A rover's arm, about 70 kg, stands beside the deck on this part, and must come off with it as one unit. Datum: the middle of the base joint's pad, an upright face on its inboard flank; the arm's upright axis runs 84 mm outboard of it. Sizes are forward and up.

- Base joint, over a spacer on the outer face: six M8 screws from the inner side, in three rows 18 apart and 44 wide; two 10 mm pins at ±36 forward; a 16 mm cable way in the middle.
- Deck rail, behind the plate from 155 to 255 up: four M10 bolts from inside, at −150 and +145 forward, 180 and 230 up.
- Two knees behind, at ±110 forward, with M10 threads at −15 and +100 up.
- Above +120, keep ±100 forward free for the turning shoulder.
- A sheet cover closes round this part; its inside runs from −195.1 to +175.1 forward, and down to −38.5. It fixes to the front and rear edges, at −10 and +35 up, with M4 screws.
- Moment up to 1,140 N m. Two a year.

The arm's moment enters at the pad, well below the deck rail, so the plate alone would hang from its upper edge. The knees change that. Even if they take all 1,140 N m over their 115 mm bolt spacing, each of the four bolts sees only about 5 kN.

I use 20 mm 6061-T6, laser cut and then drilled. That thickness gives the rail bolts a full M10 thread in the plate, so they go in from inside with no nuts behind the arm. It also leaves enough edge for the cover's M4 threads.

A notch 220 mm wide, starting 118 mm up, lets the shoulder turn. Its two horns reach up to the rail bolts; the front one runs 45 mm higher than the rear.

The pad's 10 mm pin holes take spring pins without play, so that the pins and not the screws take the twist. Knee bolts pass through plain 11 mm holes from outside, where they can be reached, once the cover is off, to take the arm away.

The model, in CadQuery:

```python
"""Arm plate. x forward, y up, z outboard from the middle of its thickness; the pad's middle lies at x = 760, y = 750. The shoulder swings through its notch."""

import cadquery as cq

PITCH = {3: 0.5, 4: 0.7, 5: 0.8, 6: 1, 8: 1.25, 10: 1.5, 12: 1.75, 16: 2}  # ISO 261 coarse
CLEAR = {3: 3.4, 4: 4.5, 5: 5.5, 6: 6.6, 8: 9, 10: 11, 12: 13.5}  # ISO 273 medium


def grid(xs, ys):
    return [(x, y) for x in xs for y in ys]


def tap(mouth, size, depth):
    """Blind tapped holes: the thread, and the tap drill three pitches deeper."""
    core, end = (size - PITCH[size]) / 2, depth + 3 * PITCH[size]
    return (
        cq.Workplane("XY", origin=mouth)
        .polyline([(0, 0), (0, size / 2), (depth, size / 2), (depth, core), (end, core), (end + 0.6 * core, 0)])
        .close()
        .revolve(360, (0, 0, 0), (1, 0, 0))
    )


RAIL_Z = 905
DECK_Z = 1005
ARM_BOLTS = grid((610, 905), (RAIL_Z + 25, DECK_Z - 25))
LARGE_FLAT = 84
LARGE_PAD_Z = -76
LARGE_RISE = 55
ARM_WAY = 16
SHOULDER = cq.Vector(760, -688, 965)
ARM_PLATE_T = 20
ARM_BASE_X = (565, 935)
ARM_BASE_Z = (712, 1050)
ARM_NOTCH = (110, 868)
SHROUD_SCREWS_Z = (740, 785)
ARM_KNEES_X = (SHOULDER.x - 110, SHOULDER.x + 110)
KNEE_BOLTS_Z = (735, 850)
PAD_PIN_D = 10
PAD_PIN_PCD = 72
YAW_Z = SHOULDER.z - LARGE_FLAT - LARGE_RISE

(aft, fore), (low, high) = ARM_BASE_X, ARM_BASE_Z
left, right = SHOULDER.x - ARM_NOTCH[0], SHOULDER.x + ARM_NOTCH[0]

back = (
    cq.Workplane("XY")
    .polyline([
        (aft, low), (fore, low), (fore, high), (right, high),
        (right, ARM_NOTCH[1]), (left, ARM_NOTCH[1]), (left, DECK_Z), (aft, DECK_Z),
    ])
    .close()
    .extrude(ARM_PLATE_T / 2, both=True)
)

# outer corners, then the foot of the notch
back = back.edges("|Z").filter(lambda e: abs(e.Center().y - ARM_NOTCH[1]) > 1).fillet(10)
back = back.edges("|Z").filter(lambda e: abs(e.Center().y - ARM_NOTCH[1]) < 1).fillet(20)

back = (
    back.faces(">Z").workplane(origin=(0, 0, 0))
    .pushPoints(grid(ARM_KNEES_X, KNEE_BOLTS_Z)).hole(CLEAR[10])
    .pushPoints(ARM_BOLTS).hole(10)
)

# Two pins take the twist on the pad; they lie fore and aft of its middle.
back = (
    back.faces(">Z").workplane(origin=(SHOULDER.x, YAW_Z + LARGE_PAD_Z, 0))
    .rarray(44, 18, 2, 3).hole(CLEAR[8])
    .pushPoints([(-PAD_PIN_PCD / 2, 0), (PAD_PIN_PCD / 2, 0)]).hole(PAD_PIN_D)
    .pushPoints([(0, 0)]).hole(ARM_WAY)
)

for z in SHROUD_SCREWS_Z:
    screw = tap((aft, z, 0), 4, 12)
    back = back.cut(screw).cut(screw.mirror("YZ", ((aft + fore) / 2, 0, 0)))

result = back
```
